Liquid flung off a 50.8 mm wafer at up to 8,000 rpm has to be caught and led to a drain. Datum: spindle axis, wafer's underside; y rearward, z up.

- Chuck: 40 mm across, rim underside at z −4. A 30 mm spindle nose comes up through the floor, sealed by a rubber grommet for a 42 mm hole, 52 across and 1.5 proud.
- Support: two 12 mm posts at x ±91, z −12.5, threaded M4, their faces falling 2° to the front; 19 mm sealing washers. The posts also earth the bowl, through its underside.
- Drain: 12 mm tube, 93 in front of the axis.
- Cabinet opening: 212 mm, from z −11.5 to −7.5.
- Deck: underside z 65.5, opening 194 mm, folded edges at ±111.6. A push-on edge seal bridges the last 6 mm.
- Photoresist, isopropanol, water; wiped daily, lifted out upward with the deck off.
- 120 a year.

Round walls and a floor without seams suit spinning, which at 120 a year needs only a simple former. The sheet is 1.5 mm aluminium 5052, ordered soft (temper O), which spins well; H32 is already work-hardened and could crack in a wall this deep. The inside gets a baked PTFE coat so that dried resist wipes off; the underside stays bare, so that the posts earth the bowl. Corners are rounded to 3 mm, for the former and the cloth.

The floor falls 3 mm from a flat crown to a gutter, between radii of 28 and 80 mm. That is 3.3°, more than the 2° lean, so even the rear half sheds outward. The gutter then falls 6.5 mm from back to front, where the drain is. Its flat is just wide enough for the 19 mm washers.

The crown, 56 mm across, seats the 52 mm grommet and leaves about 1.8 mm under the chuck.

The lower wall is 207 mm inside and 210 outside, which passes the 212 mm opening; higher up it steps out to 212 inside. The rim is milled level after spinning, so the seal meets the deck evenly although the bowl leans.

The part in FreeCAD (millimetres):

```python
"""Bowl. Spun aluminium, coated inside with green PTFE. The cone sheds into the gutter, and the gutter falls to the drain in front.

The bowl is drawn upright, with its origin on its own axis at the underside of the gutter; in the machine it leans 2 degrees to the front, and this point lies at the brief's z -12.5.
CROWN_Z and RIM_Z count from the bench, where the wafer's underside is at 202.
"""

import math

import FreeCAD as App
import Part
from FreeCAD import Vector

BOTH = (-1, 1)
SHEET = 1.5  # thickness
FALL = 2  # degrees that the bowl leans toward its drain
BOWL_D, BOWL_UPPER_D, BOWL_STEP, BOWL_CORNER = 207, 212, 53, 3
GUTTER_R, CROWN_R, CROWN_H, CROWN_Z, RIM_Z = 80, 28, 3, 194, 261.5
BOWL_H = 77  # as spun, before the rim is cut level
BOWL_SCREW_X = 91
BOWL_HOLE, BOWL_SCREW_HOLE = 42, 6
DRAIN_AT = (0, -93)
SPIGOT_HOLE = 12.1
BOWL = App.Placement(Vector(0, 0, CROWN_Z), App.Rotation(Vector(1, 0, 0), FALL)) * App.Placement(Vector(0, 0, -CROWN_H - SHEET), App.Rotation())
RIM = App.Placement(Vector(0, (CROWN_Z - RIM_Z) * math.tan(math.radians(FALL)), RIM_Z), App.Rotation())


def holes(places, d, depth):
    return [Part.makeCylinder(d / 2, depth, Vector(x, y, z - depth)) for x, y, z in places]


def bent_line(points, radius, out):
    """The edges of a line with rounded corners, moved outward by out."""

    def moved(point, direction):
        return point + Vector(0, 1, 0).cross(direction) * out

    edges = []
    start = moved(points[0], (points[1] - points[0]).normalize())
    for a, corner, b in zip(points, points[1:], points[2:]):
        before = (corner - a).normalize()
        after = (b - corner).normalize()
        half = before.getAngle(after) / 2
        tangent = radius * math.tan(half)
        middle = corner + (after - before).normalize() * (radius / math.cos(half) - radius)
        p1 = moved(corner - before * tangent, before)
        p2 = moved(middle, (before + after).normalize())
        p3 = moved(corner + after * tangent, after)
        edges.append(Part.LineSegment(start, p1).toShape())
        edges.append(Part.Arc(p1, p2, p3).toShape())
        start = p3
    end = moved(points[-1], (points[-1] - points[-2]).normalize())
    edges.append(Part.LineSegment(start, end).toShape())
    return edges


def spun_wall(mandrel):
    """The section of a sheet that lies on this line."""
    inside = bent_line(mandrel, BOWL_CORNER, 0)
    outside = bent_line(mandrel, BOWL_CORNER, SHEET)
    rim = Part.makeLine(mandrel[-1], mandrel[-1] + Vector(SHEET, 0, 0))
    middle = Part.makeLine(mandrel[0] - Vector(0, 0, SHEET), mandrel[0])
    return Part.Face(Part.Wire(inside + [rim] + outside[::-1] + [middle]))


def bowl_mandrel():
    """The inside of the bowl: crown, cone, gutter and stepped wall."""
    low, high = BOWL_D / 2, BOWL_UPPER_D / 2
    return [
        Vector(0, 0, CROWN_H + SHEET),
        Vector(CROWN_R, 0, CROWN_H + SHEET),
        Vector(GUTTER_R, 0, SHEET),
        Vector(low, 0, SHEET),
        Vector(low, 0, BOWL_STEP),
        Vector(high, 0, BOWL_STEP + high - low),
        Vector(high, 0, BOWL_H),
    ]


bowl = spun_wall(bowl_mandrel()).revolve(Vector(0, 0, 0), Vector(0, 0, 1), 360)

above_rim = Part.makeBox(2 * BOWL_D, 2 * BOWL_D, BOWL_H, Vector(-BOWL_D, -BOWL_D, 0))
bowl = bowl.cut(above_rim.transformed((BOWL.inverse() * RIM).toMatrix()))

bowl = bowl.cut(
    holes([(0, 0, CROWN_H + SHEET)], BOWL_HOLE, SHEET)
    + holes([(i * BOWL_SCREW_X, 0, SHEET) for i in BOTH], BOWL_SCREW_HOLE, SHEET)
    + holes([(*DRAIN_AT, SHEET)], SPIGOT_HOLE, SHEET)
)

result = bowl
Part.show(result)
```
